- Purpose: the removable outer part of the bumper ring round a drone's right front propeller.
- Datum: the motor's axis, heights from the ground in mm. Angles run from straight outboard, positive toward the tail.
- Blade tips sweep a radius of 63.6 at heights of 37 to 39.5.
- The arm's fixed ring, radius 68 to 72 and height 21.5 to 40, begins at 98°.
- The arm offers three screw points with upward faces: -106° at radius 70, height 30; 98° at radius 75.5, height 30; -47° at radius 64.1, height 28. Each has a spigot 4.4 across and 1.1 high, and a pilot hole for a 2.2 mm tapping screw. Those at -106° and -47° are bosses 7.4 across: the first stands on a stay that lies 16 to 21 inboard of the axis, the second on a spoke.
- Load: the 1.07 kg aircraft drifting into a wall at 1 m/s, 0.53 J.
- Every gram counts. Dry outdoor use.
- Needed: 150 a year.

A bumper must be stiff sideways and light, which points to a closed box. Sintered PA12 can make one in a single piece.

The ring is 4 mm wide and 18.5 high, with 0.9 mm walls and a cross wall about every 12°. It has the mass of a solid 2 mm strip and about six times its sideways stiffness. Each cell has a mouth below, or its powder would stay in. A pad 1.5 mm proud carries a block of foam, which takes the first contact outboard.

Along the ring the blade gap is 4.4 mm. I expect the ring alone to absorb about 0.16 J before it closes, a drift of 0.55 m/s. At the full 1 m/s that leaves 0.37 J, and a blade may then rub. So a block of soft closed-cell foam, 54 mm long, 14 mm high and 20 mm thick at its middle, 25 mm at its ends, is bonded on the pad after sintering. Its back is hollowed to the pad's radius of 73.5 mm, and its face is flat, so that a wall meets all of it at once. I choose a foam that gives 12 mm under 73 N, the force that closes the blade gap; over the block's face that is about 0.1 MPa. The foam then takes ½ × 73 N × 12 mm = 0.44 J, more than the 0.37 J that the ring leaves, and weighs about half a gram. Together they take 0.60 J, so 1 m/s is met where a wall meets the block squarely. Where it meets the bare ring, the limit is still 0.55 m/s, and above that a blade may rub.

Sockets 4.6 mm across fit over the spigots, which take the shear. Above each socket 1.8 mm of nylon remains under the screw's head. The lug at -47° stays below the blades and backs the ring's longest free span.

CAD program (build123d, mm):

```python
"""Right front guard."""

import math
from functools import cache
from build123d import *

RING_IN, RING_OUT, RING_LOW, RING_TOP = 68, 72, 21.5, 40
RING_TAPER, RING_MID = 0.3, (RING_IN + RING_OUT) / 2
RING_WALL, RING_CELL, RING_MOUTH = 0.9, 12, 6  # a ring is a box of cells, so many degrees long, each with a mouth below for its powder
SPOKE = 313
SPOKE_LAP_Z = 28
PAD_ANGLE, PAD_RISE = 22, 1.5  # the pad carries a foam block 20 thick, a separate piece that is bonded on after sintering
FRONT_SPLIT = 98
FRONT_BOSS = 254
BOSS_D, LUG_R, LAP_Z = 7.4, RING_OUT + 3.5, 30
LAP_PILOT = (4.4, 1.1)  # the spigot that locates each lap and takes its shear
STAY_X = (-21, -16)
FIT = 0.2  # play between sintered pieces
SEAM = 0.3
GLUE = 0.1
CLEAR = 2.4
WELL = 4.8
GRIP = 3
CUT = Mode.SUBTRACT
COMMON = Mode.INTERSECT


def polar(r, angle, z=0):
    return Vector(r * math.cos(math.radians(angle)), r * math.sin(math.radians(angle)), z)


def upright(angle):
    """The upright plane through z at that bearing; its sketches are (radius, height)."""
    return Plane(origin=(0, 0, 0), x_dir=polar(1, angle), z_dir=polar(1, angle - 90))


def oblong(u, v):
    return [(u[0], v[0]), (u[1], v[0]), (u[1], v[1]), (u[0], v[1])]


def about(middle, size):
    return middle - size / 2, middle + size / 2


def outline(points, r=0, grow=0):
    with BuildSketch() as sketch:
        turning = sum(a[0] * b[1] - b[0] * a[1] for a, b in zip(points, [*points[1:], points[0]]))
        Polygon(*(points if turning > 0 else points[::-1]), align=None)
        if grow:
            offset(amount=grow, kind=Kind.INTERSECTION)
        if r:
            fillet(sketch.vertices(), r)
    return sketch.sketch


def prism(shape, start, end, plane=Plane.XY, r=0, mode=Mode.ADD):
    """Extrudes an outline along the plane's normal."""
    sketch = outline(shape, r) if isinstance(shape, list) else shape
    return extrude(plane.offset(start) * sketch, amount=end - start, dir=plane.z_dir, mode=mode)


def along_x(shape, x0, x1, r=0, mode=Mode.ADD):
    """Extrudes a (y, z) outline."""
    return prism(shape, min(x0, x1), max(x0, x1), Plane.YZ, r, mode)


def block(x, y, z, r=0, mode=Mode.ADD):
    x = sorted(x)
    return prism(oblong(x, y), *z, r=r, mode=mode)


def rod(d, start, end, mode=Mode.ADD):
    way = Vector(end) - Vector(start)
    add(Solid.make_cylinder(d / 2, way.length, Plane(origin=start, z_dir=way)), mode=mode)


def post(d, at, z0, z1, mode=Mode.ADD):
    x, y = tuple(at)[:2]
    rod(d, (x, y, z0), (x, y, z1), mode)


def turned(profile, start=0, arc=360, r=0, mode=Mode.ADD):
    """Revolves (radius, height) corners about z."""
    return revolve(upright(start) * outline(profile, r), Axis.Z, arc, mode=mode)


def ring(start, end):
    turned([(RING_IN, RING_LOW), (RING_OUT - RING_TAPER, RING_LOW), (RING_OUT, RING_TOP), (RING_IN, RING_TOP)], start, (end - start) % 360, 0.7)


def hollow_ring(start, end):
    span, rib = (end - start) % 360, math.degrees(RING_WALL / RING_IN)
    count, inside, outside, low, top = round(span / RING_CELL), RING_IN + RING_WALL, RING_OUT - RING_WALL, RING_LOW + RING_WALL, RING_TOP - RING_WALL
    with BuildPart() as cell:
        turned([(inside, low), (outside - RING_TAPER, low), (outside, top), (inside, top)], start + rib / 2, span / count - rib)
        turned(oblong((inside, outside - RING_TAPER), (RING_LOW - 1, low)), start + (span / count - RING_MOUTH) / 2, RING_MOUTH)
    with PolarLocations(0, count, 0, span):
        add(cell.part, mode=CUT)


def ease_end(angle):
    """Rounds the two corners of a ring that starts at this bearing."""
    face = Plane(origin=(0, 0, 0), x_dir=polar(1, angle + 90), z_dir=polar(1, angle))
    with BuildSketch() as sketch:
        add(outline(oblong((-1, 4), (RING_LOW - 1, RING_TOP + 1))))
        add(outline(oblong((0.1, 20), (RING_LOW - 0.3, RING_TOP + 0.3)), 3.4), mode=CUT)
    prism(sketch.sketch, RING_IN - 1, RING_OUT + 1, face, mode=CUT)


@cache
def bumper_pad():
    with BuildPart() as part:
        turned([(RING_MID, RING_LOW + 0.9), (RING_OUT - RING_TAPER + PAD_RISE, RING_LOW + 0.9), (RING_OUT + PAD_RISE, RING_TOP - 3), (RING_MID, RING_TOP - 3)], -30, 60, 0.8)
        along_x(oblong(about(0, 2 * polar(RING_OUT, PAD_ANGLE).Y), (RING_LOW + 0.6, RING_TOP - 2.7)), 50, 80, 2.5, COMMON)
    return part.part


def lap_lug(low, top):
    """Half of the lap outside the ring, where the front guard meets the arm."""
    prism([tuple(polar(r, FRONT_SPLIT + a))[:2] for r, a in ((RING_OUT - 1.5, -8), (LUG_R + 3.5, -2), (LUG_R + 3.5, 2), (RING_OUT - 1.5, 8))], low, top, r=1)


FRONT_LAPS = [polar(RING_MID, FRONT_BOSS, LAP_Z), polar(LUG_R, FRONT_SPLIT, LAP_Z), polar(RING_IN - FIT - BOSS_D / 2, SPOKE, SPOKE_LAP_Z)]  # where a front guard is screwed down


@cache
def make_left_front_guard():
    (boss, lug, tip), start = FRONT_LAPS, FRONT_BOSS + 2.6
    with BuildPart() as lap:
        lap_lug(LAP_Z, LAP_Z + 5)
        turned(oblong((60, RING_OUT + FIT), (0, 50)), FRONT_SPLIT - SEAM, 20, mode=CUT)
    with BuildPart() as part:
        ring(start, FRONT_SPLIT - SEAM / 2)
        ease_end(start)
        add(bumper_pad())
        add(lap.part)
        turned(oblong((RING_IN + 0.2, RING_OUT - 0.4), (LAP_Z, RING_TOP - 3)), FRONT_BOSS, 6)
        prism([tuple(polar(r, SPOKE + a))[:2] for r, a in ((RING_MID, -7), (RING_MID, 7), (RING_IN - BOSS_D - FIT, 2.6), (RING_IN - BOSS_D - FIT, -2.6))], tip.Z, tip.Z + GRIP, r=0.8)  # lug on the spoke
        hollow_ring(FRONT_BOSS + 9, SPOKE - 3)
        hollow_ring(SPOKE + 3, FRONT_SPLIT - 7)
        post(BOSS_D + 2 * FIT, boss, 0, LAP_Z, CUT)
        block((STAY_X[0] - FIT, STAY_X[1] + FIT), (boss.Y, -50), (0, LAP_Z), mode=CUT)
        add(Pos(boss.X, boss.Y) * revolve(Plane.XZ * outline([(0, LAP_Z), (BOSS_D / 2, LAP_Z), (BOSS_D / 2, RING_TOP - 3), (BOSS_D / 2 - 0.8, RING_TOP - 2.2), (0, RING_TOP - 2.2)]), Axis.Z, mode=Mode.PRIVATE))
        for at in (boss, lug, tip):
            post(CLEAR, at, at.Z - 1, RING_TOP, CUT)
            post(LAP_PILOT[0] + FIT, at, at.Z - 1, at.Z + LAP_PILOT[1] + GLUE, CUT)
            post(WELL - 0.2, at, at.Z + GRIP, RING_TOP, CUT)
    return part.part


piece = make_left_front_guard()

with BuildPart() as part:
    add(piece)
    mirror(about=Plane.YZ, mode=Mode.REPLACE)

result = part.part
```
